Could you draw the holder for the main power switch of a classroom robot car? It stands on a flat chassis sheet near the edge, and the switch faces outward so that a pupil can reach it in a hurry. 2,000 a year.

Origin: on the sheet's top, directly below the face that the switch bears on; y points outward, z up. The toggle switch has an M6 x 0.75 bush, 8 mm long, on an axis at z = 10. A lock washer of 0.5 mm and a nut of 1.8 mm go on it. Behind the face its body is 13 wide, 11.4 high and 10.5 deep, followed by solder lugs 4.5 mm long. The sheet has 3.4 mm holes at x = ±8.5, y = -13.3.

Allow for a 20 N shove on the switch, straight inward. Room temperature, no weather.

One small, lightly loaded bracket a car doesn't repay a mould at 2,000 a year, so it is printed in PETG, standing on its foot and without supports.

It is an L. The upright is 16 x 16 mm and 2.2 mm thick, with a 6.2 mm hole for the bush. Washer and nut still leave 3.5 mm of the bush's thread free. The foot runs back under the switch, so the body shelters over it with 1.9 mm to spare, and it widens to 24.5 mm at the back for the two M3 screws. There the screw heads lie beside the solder lugs.

Printed this way, the layers lie across the upright's root, the weak direction. A 20 N shove at z = 10 bends it there, at the top of the 2.4 mm foot, by 20 x 7.6 = 152 N mm. On a section of 16 x 2.2 mm that is 12 MPa, about half of what I would expect the layers to hold.

CAD program (build123d, mm):

```python
"""Switch mount. Its origin lies on the plate, under the face that the switch bears on."""

from build123d import *

SHEET, PLATE_Z = 3, 15
PLATE_TOP = PLATE_Z + SHEET
M3_CLEAR = 3.4
SWITCH_X, SWITCH_Y, SWITCH_Z = -77, 33.3, 28
BUSH_D = 6
MOUNT_W, MOUNT_H, MOUNT_T, MOUNT_FOOT_T, MOUNT_CORNER = 16, 16, 2.2, 2.4, 2
MOUNT_SCREW_Y, MOUNT_SCREW_PITCH, MOUNT_EAR_D = 20, 17, 7.5  # the screws
MOUNT_SCREWS = [(SWITCH_X + side * MOUNT_SCREW_PITCH / 2, MOUNT_SCREW_Y) for side in (-1, 1)]

screw_y = MOUNT_SCREW_Y - SWITCH_Y
with BuildPart() as mount:
    with BuildSketch():
        Rectangle(MOUNT_W, -screw_y, align=(Align.CENTER, Align.MAX))
        with Locations((0, screw_y)):
            SlotCenterToCenter(MOUNT_SCREW_PITCH, MOUNT_EAR_D)
        with Locations(*[(x - SWITCH_X, screw_y) for x, _ in MOUNT_SCREWS]):
            Circle(M3_CLEAR / 2, mode=Mode.SUBTRACT)
    extrude(amount=MOUNT_FOOT_T)
    with BuildSketch(Plane.XZ) as upright:
        Rectangle(MOUNT_W, MOUNT_H, align=(Align.CENTER, Align.MIN))
        fillet(upright.vertices().group_by(Axis.Y)[-1], MOUNT_CORNER)
        with Locations((0, SWITCH_Z - PLATE_TOP)):  # M6 x 0.75 bush
            Circle(BUSH_D / 2 + 0.1, mode=Mode.SUBTRACT)
    extrude(amount=-MOUNT_T)

result = mount.part
```
